We need the centre piece of a hand-held puzzle cube, 200,000 a year. Six M3 x 0.5 thread-forming screws run into it, one from each end of three square axes through its middle, and everything else in the cube hangs on them. At the normal setting each screw's tip is 5 mm from the middle. Owners turn the screws to tune the cube, which moves the tips up to 0.8 mm in or out, and the screws must keep their setting without any locking compound. Every screw should reach at least 5.5 mm into the piece at all settings. Sprung sleeves, 8 mm across, slide on the screws; their ends come to 13 mm from the middle and must never touch this piece. When a child pulls at the cube, three neighbouring screws are each pulled outward with 52 N.

The screws need depth and a material that grips, so this is a moulding in nylon (PA6), tough enough for a formed thread that is turned again and again. Six arms end 12 mm from the middle, 1 mm short of the sleeves. A screw then reaches 7 mm in, and 6.2 mm when fully slackened. 52 N over a thread cylinder of π x 3 x 6.2 = 58 mm² is about 1 MPa.

The arms taper from 6.5 to about 6.25 mm, still twice the screw's diameter, so the wall doesn't split as the thread forms. The pilot holes are 2.5 mm with a short lead-in cone. A ball of 5 mm radius fills the crotches between the arms.

The mould parts through four level arms, whose holes come from side pins and stop 2.5 mm from the middle, clear of the deepest screw tip at 4.2 mm. The two upright holes follow the mould's opening and meet in the middle.

The model, in FreeCAD:

```python
"""Core."""

import math

import FreeCAD as App
import Part
from FreeCAD import Vector

DRAFT = 0.6
SCREW_D = 3
PITCH = 0.5
ARM_D, ARM_L, HUB_R = 6.5, 12, 5
PILOT_D, PILOT_H = 2.5, 9.5  # for a thread-forming M3


def pilot_hole(depth, direction):
    """The hole in an arm of the core, with a lead-in for the screw."""
    top, down = direction * ARM_L, direction * -1
    tip = PILOT_D / 2 - depth * math.tan(math.radians(DRAFT))
    pilot = Part.makeCone(PILOT_D / 2, tip, depth, top, down)
    lead_in = Part.makeCone(SCREW_D / 2, SCREW_D / 2 - PITCH, PITCH, top, down)
    return pilot.fuse(lead_in)


# Six arms, in whose pilot holes the M3 screws form their own tight threads
upright = [Vector(0, 0, 1), Vector(0, 0, -1)]
level = [Vector(1, 0, 0), Vector(-1, 0, 0), Vector(0, 1, 0), Vector(0, -1, 0)]
arm_tip = ARM_D / 2 - ARM_L * math.tan(math.radians(DRAFT))
core = Part.makeSphere(HUB_R).rotated(Vector(0, 0, 0), Vector(0, 0, 1), 45)
for direction in upright + level:
    core = core.fuse(Part.makeCone(ARM_D / 2, arm_tip, ARM_L, Vector(0, 0, 0), direction))
core = core.removeSplitter()
for directions, depth in ((upright, ARM_L), (level, PILOT_H)):
    for direction in directions:
        core = core.cut(pilot_hole(depth, direction))

result = core.removeSplitter()
Part.show(result)
```
